Users of a bench shear reset its angle fence between jobs, and this nut has to lock and free it with finger and thumb, at about 0.5 N m. It runs on an upright M5 steel bolt that stands 20 mm out of the fence's flat top, and it presses on anodised aluminium round a 5.2 mm hole, pinching fence and table together. The hole's centre is 6 mm in from the fence's guiding face, which is 6 mm high; the sheet that runs along it is at most 2.5 mm thick. The workshop is dry but fingers may be oily; 1,000 a year.

Finger torque sets the clamping force. The usual nut factor of 0.2 is for a hexagon nut; under a foot 14 mm across friction acts farther out and raises it to about 0.25, which gives 0.5 / (0.25 x 0.005) = 400 N on an M5 thread. The foot reaches 1 mm past the fence's guiding face, so it spreads that over about 128 mm² of aluminium, or 3.1 MPa, and repeated locking won't dent the fence. The sheet passes below the overhang.

The fingers need a larger diameter than the thread, and room to reach it. A knurled rim, 16 mm across and 4 mm high, therefore sits at the top, 6 mm clear of the fence, and the knurl holds in oily fingers. Between rim and foot the nut narrows to 9 mm, which still leaves 2 mm of wall round the thread.

The whole 10 mm height is threaded, two bolt diameters, which suits a nut that is turned so often.

I use C360 brass because it runs smoothly on a steel bolt and turns, knurls and taps cleanly in one go from bar. Nickel plating keeps it from tarnishing under the hand.

CAD program (CadQuery, mm):

```python
"""Fence nut."""

import cadquery as cq

NUT_D, NUT_H, NUT_RIM, NUT_NECK, NUT_FOOT, NUT_FOOT_H = 16, 10, 4, 9, 14, 1.5

foot = cq.Workplane("XY").circle(NUT_FOOT / 2).extrude(NUT_FOOT_H)
neck = cq.Workplane("XY").circle(NUT_NECK / 2).extrude(NUT_H)
# knurled rim
rim = cq.Workplane("XY", origin=(0, 0, NUT_H)).circle(NUT_D / 2).extrude(-NUT_RIM)
bore = cq.Workplane("XY").circle(2.5).extrude(NUT_H)

result = foot.union(neck).union(rim).cut(bore)
```
